A toy-size gear motor has to turn a robot's wheel through this link. Measured outward from the end of the motor shaft: the shaft is 5.4 mm across with two flats 3.7 mm apart, the flats begin at −8 mm, and its end has an M2.5 thread; a chassis wall with a 10.5 mm hole lies from −9 to −7.5 mm. The wheel's hexagonal socket opens at 4.8 mm and ends at 12.5 mm, where it is 7 mm across flats, widening by 0.6° a side towards its mouth. One M2.5 screw along the axis pulls the wheel inward. The link carries 0.2 N m at stall and a 6 N wheel load acting at 14.5 mm, with little backlash, and 12,000 are needed a year.

Backlash is the hard part, because a moulded socket needs draft and so fits loosely somewhere. I turn the draft to use at the wheel end: the hexagon has the same 0.6° taper as its socket and is only 0.03 mm smaller, so with its tip drawn onto the socket's floor the backlash stays under 1°.

At the motor end the socket is 0.1 mm oversize, with two small ribs on each flat. Near the bottom they stand 0.045 mm into the shaft's space and crush as it goes in. A cone at the mouth leads the shaft in.

Acetal moulds accurately and lets the ribs yield without cracking. At 0.2 N m the flats press with about 12 MPa at their edges, which it bears.

The barrel is 9 mm across at the shoulder and tapers to 8.7 mm, so it turns freely in the wall's hole. The mould parts at the shoulder, and core pins from both sides form the 2.9 mm screw bore.

CAD program (build123d, mm):

```python
"""Coupler. Its hexagon is sized at the tip, as the wheel's socket is at its floor, so the two tapers lie together.

z runs outward from the shoulder, which lies 4.5 mm beyond the end of the motor shaft.
"""

from build123d import *

TRACK = 138
DRAFT, PIN_DRAFT = 0.7, 0.55  # of moulded walls and of cored holes
M25_CLEAR = 2.9
SHEET = 1.5
HALF_WIDTH = 47
SHAFT_D = 5.4
SHAFT_FLATS = 3.7
SHAFT_OUT = 9
WEB_T = 2
COUPLER_D, COUPLER_AF, COUPLER_HEX, COUPLER_BARREL = 9, 7, 8, 12.5
HEX_DRAFT, HEX_PLAY, SHAFT_PLAY = 0.6, 0.03, 0.1
RIB_D, RIB_Y, RIB_CRUSH = 1, 1.3, 0.045  # two crush ribs on each flat of the coupler
COUPLER_SEAT = TRACK / 2 - WEB_T - COUPLER_HEX - (HALF_WIDTH - SHEET + SHAFT_OUT)
UP = (Align.CENTER, Align.CENTER, Align.MIN)


def disc(diameter, at=(0, 0)):
    return Face(Wire.make_circle(diameter / 2)).moved(Pos(*at))


def drafted(face, z0, z1, angle=DRAFT, plane=Plane.XY):
    """A prism that has the face's size at z0 and narrows toward z1; with a negative angle it widens."""
    with BuildPart() as prism:
        extrude(face, z1 - z0, dir=(0, 0, 1))
        if angle:
            draft(prism.faces().filter_by(Plane.XY, reverse=True), Plane.XY, angle if z1 > z0 else -angle)
    return plane.offset(z0) * prism.part


def cored(face, z0, z1):
    """The room of a core pin that has the face's size at its tip, z0, and draws out toward z1."""
    return drafted(face, z0, z1, -PIN_DRAFT)


def two_flats(play=0):
    with BuildSketch() as section:
        Circle((SHAFT_D + play) / 2)
        Rectangle(SHAFT_FLATS + play, 2 * SHAFT_D, mode=Mode.INTERSECT)
    return section.sketch


def hexagon(across_flats):
    with BuildSketch() as section:
        RegularPolygon(across_flats / 2, 6, major_radius=False)
    return section.sketch.face()


with BuildSketch() as socket:  # TT motor shaft
    add(two_flats(SHAFT_PLAY))
    with GridLocations(SHAFT_FLATS - 2 * RIB_CRUSH + RIB_D, 2 * RIB_Y, 2, 2):
        Circle(RIB_D / 2, mode=Mode.SUBTRACT)
with BuildPart() as coupler:
    add(drafted(disc(COUPLER_D), 0, -COUPLER_BARREL))
    add(drafted(hexagon(COUPLER_AF - HEX_PLAY), COUPLER_HEX, 0, -HEX_DRAFT))
    chamfer(coupler.faces().sort_by(Axis.Z)[-1].edges(), 0.4)
    add(cored(socket.sketch.face(), -COUPLER_SEAT, -COUPLER_BARREL), mode=Mode.SUBTRACT)
    with Locations((0, 0, -COUPLER_BARREL)):
        Cone(SHAFT_D / 2 + 0.4, SHAFT_FLATS / 2, 1.2, align=UP, mode=Mode.SUBTRACT)
    add([cored(disc(M25_CLEAR), 0, end) for end in (-COUPLER_SEAT, COUPLER_HEX)], mode=Mode.SUBTRACT)

result = coupler.part
```
